A hand-worked latch holds each folding limb of a quadcopter. This pin crosses the hinge and drops into notches in the limb's fork. Make 6,000 a year, for outdoor use.

- It slides in slots 3.68 mm high in two cheeks. The cheeks are 4.95 mm thick and 23.5 mm apart over their outer faces.
- Between them, the fork has two ears 3.15 mm thick, 13.3 mm over their outer faces.
- The notch's upper flank is parallel to the slot. Its lower flank slopes 6°, closing toward the pivot, and should take up play as the pin advances.
- A plunger with a 4.55 mm eye holds the pin's middle.
- A knob with a 6 mm deep M3 thread goes on each end and must not rub the cheek.
- A hard landing puts 526 N on the upper flank.
- The pin advances up to 1.5 mm further as the notch wears.

526 N on a round pin would press along a line, so this one is 4.5 mm round with flats 3.6 mm apart. Each flat is 2.7 mm wide, and over 6.3 mm of ear it bears on 17 mm², about 31 MPa. The upper flat lies along the slot, so a landing cannot push the pin out.

Over the middle 14.2 mm the underside is ground to a 6° wedge that matches the notch. Advancing 1.5 mm takes up 0.16 mm of wear.

Half the load acts 4.2 mm from each cheek's centre: 263 × 4.2 = 1,105 N mm, or about 160 MPa in bending. Stainless 420 carries that easily once hardened, and resists wear and rust. The pin is turned from bar and threaded, its flats are milled, then it is hardened and ground.

The body is 23.9 mm long, so each knob stops 0.2 mm off its cheek. Each M3 end is 6 mm long, with a relief groove that lets the knob seat on the shoulder.

CAD program (FreeCAD, mm):

```python
"""Lock pin. x points toward the pivot, y down."""

from math import radians, sqrt, tan

import FreeCAD as App
import Part
from FreeCAD import Vector

M3 = 3
BASE_W = 23.5
BASE_GAP = 13.6
LOCK_D = 4.5
LOCK_FLATS = 3.6
WEDGE_ANGLE, WEDGE_L = 6, BASE_GAP + 0.6  # between the cheeks the pin's underside is a wedge
WEDGE_HEEL = (-sqrt(LOCK_D**2 - LOCK_FLATS**2) / 2, -LOCK_FLATS / 2)
LOCK_L, LOCK_STUD, LOCK_RELIEF = BASE_W + 0.4, 6, (2.3, 1.2)


def wedge_z(x):
    """The lock pin's underside, x from its axis."""
    return WEDGE_HEEL[1] + (x - WEDGE_HEEL[0]) * tan(radians(WEDGE_ANGLE))


def spun(profile):
    """A round piece about z from its (radius, z) profile."""
    points = [Vector(0, r, z) for r, z in profile]
    face = Part.Face(Part.makePolygon(points + points[:1]))
    return face.revolve(Vector(0, 0, 0), Vector(0, 0, 1), 360)


shoulder, tip, neck = LOCK_L / 2, LOCK_L / 2 + LOCK_STUD, LOCK_RELIEF[0] / 2
half = [(LOCK_D / 2, shoulder - 0.3), (LOCK_D / 2 - 0.3, shoulder), (neck, shoulder), (neck, shoulder + LOCK_RELIEF[1]),
        (M3 / 2, shoulder + LOCK_RELIEF[1]), (M3 / 2, tip - 0.4), (M3 / 2 - 0.4, tip), (0, tip)]
pin = spun(half + [(r, -z) for r, z in reversed(half)])
pin = pin.common(Part.makeBox(2 * LOCK_D, LOCK_FLATS, 3 * LOCK_L,
                              Vector(-LOCK_D, -LOCK_FLATS / 2, -1.5 * LOCK_L)))

corners = [(-LOCK_D, -wedge_z(-LOCK_D)), (LOCK_D, -wedge_z(LOCK_D)), (LOCK_D, LOCK_D), (-LOCK_D, LOCK_D)]
points = [Vector(x, y, -WEDGE_L / 2) for x, y in corners]
wedge = Part.Face(Part.makePolygon(points + points[:1])).extrude(Vector(0, 0, WEDGE_L))
pin = pin.cut(wedge).removeSplitter()

result = pin
Part.show(result)
```
